An amplifier board has to stand beside a strain-gauged tube without stiffening it. This plate holds the board, and may touch the tube's clamp only. Heights are from the clamp's lower end, in mm; widths are from the middle.

- Clamp pad: a flat 18 wide, 24 from the tube's axis, with two M3 threads at height 13.5, 5 to each side.
- Board: 88 × 44, from height 8.5 upward, its back 8 from the pad's plane.
- Board fixings: four M3 press-in standoffs, 4.2 diameter and 8 long, at heights 23.5 and 80.5, 17.5 to each side. They end flush with the plate's tube side.
- Gauge header: soldered to the middle of the board's back, 14.25 wide and 3.5 thick, from height 80.5 to 86. Its plug goes in from above, with ten leads that come over from the tube.
- Nothing may stand up under the board.
- Load: the board's weight, and a cable plug pushed on by hand.
- 50 a year.

A flat plate does the whole job: it spans from the pad to the upper standoffs and is held at one end only, so no strain can pass through it. I cut it by laser from 5052-H32 sheet, 3.18 mm (1/8 inch) thick. Reaming and countersinking follow in a jig, because a laser-cut edge is too rough for a press fit. A plate of 3.42 mm would have 0.24 more beneath the screws' heads, but that is not a stock thickness of this sheet, and 3.18 mm is.

It is 77 mm long and 44 wide, the board's width, and starts level with the board. The upper standoffs then have metal all round them. The top edge has a notch 20 mm wide and 5 deep, which leaves room for the gauge plug and its leads.

The two M3 screws are countersunk. Their seats are 1.7 mm deep, which leaves 1.5 mm beneath the heads. The heads lie flush, and the 4.8 mm between plate and board stays free for what is soldered on the board's back. Corners are rounded to 1.5 mm.

The part in build123d (millimetres):

```python
"""Carrier plate. x runs up from its lower edge, which is at height 8.5; y runs across from the middle, and z from the tube side, which lies on the pad, toward the board."""

import math
from build123d import *

PAD_SCREW_Y = 5
PAD_SCREW_Z = 13.5
CARRIER_T, CARRIER_L, CARRIER_Z, CARRIER_NOTCH = 3.18, 77, 8.5, (20, 5)  # 1/8 inch sheet
BOARD_W = 44
BOARD_Z = 8.5
BOARD_HOLES = [(along, across) for along in (15, 72) for across in (-17.5, 17.5)]
SPACER_D = 4.2


def rounded(corners):
    """A face in the XY plane from corners (x, y) or (x, y, radius)."""
    points, ends = [Vector(c[0], c[1]) for c in corners], []
    for k, (p, c) in enumerate(zip(points, corners)):
        a, b, r = (points[k - 1] - p).normalized(), (points[(k + 1) % len(points)] - p).normalized(), c[2] if len(c) > 2 else 0
        half = math.acos(a.dot(b)) / 2
        ends.append((p + a * (r / math.tan(half)), p + (a + b).normalized() * (r / math.sin(half) - r), p + b * (r / math.tan(half))) if r else (p, None, p))
    edges = []
    for (start, middle, end), (following, _, _) in zip(ends, ends[1:] + ends[:1]):
        edges += [Edge.make_three_point_arc(start, middle, end)] if middle else []
        edges += [Edge.make_line(end, following)] if (following - end).length > 1e-5 else []
    face = Face(Wire(edges))
    return face if face.normal_at().Z > 0 else -face


def both_sides(corners):
    return rounded(corners + [(x, -y, r) for x, y, r in reversed(corners)])


CARRIER_HOLES = [(along + BOARD_Z - CARRIER_Z, across) for along, across in BOARD_HOLES]
CARRIER_SINKS = [(PAD_SCREW_Z - CARRIER_Z, y) for y in (-PAD_SCREW_Y, PAD_SCREW_Y)]


def carrier_outline():
    notch, deep = CARRIER_NOTCH
    return both_sides([(0, BOARD_W / 2, 1.5), (CARRIER_L, BOARD_W / 2, 1.5), (CARRIER_L, notch / 2, 1.5), (CARRIER_L - deep, notch / 2, 1.5)])


with BuildPart() as part:
    extrude(carrier_outline(), CARRIER_T)
    with Locations(*CARRIER_HOLES):
        Hole(SPACER_D / 2)
    with Locations(*[(x, y, CARRIER_T) for x, y in CARRIER_SINKS]):
        CounterSinkHole(3.4 / 2, 6.72 / 2, counter_sink_angle=90)

result = part.part
```
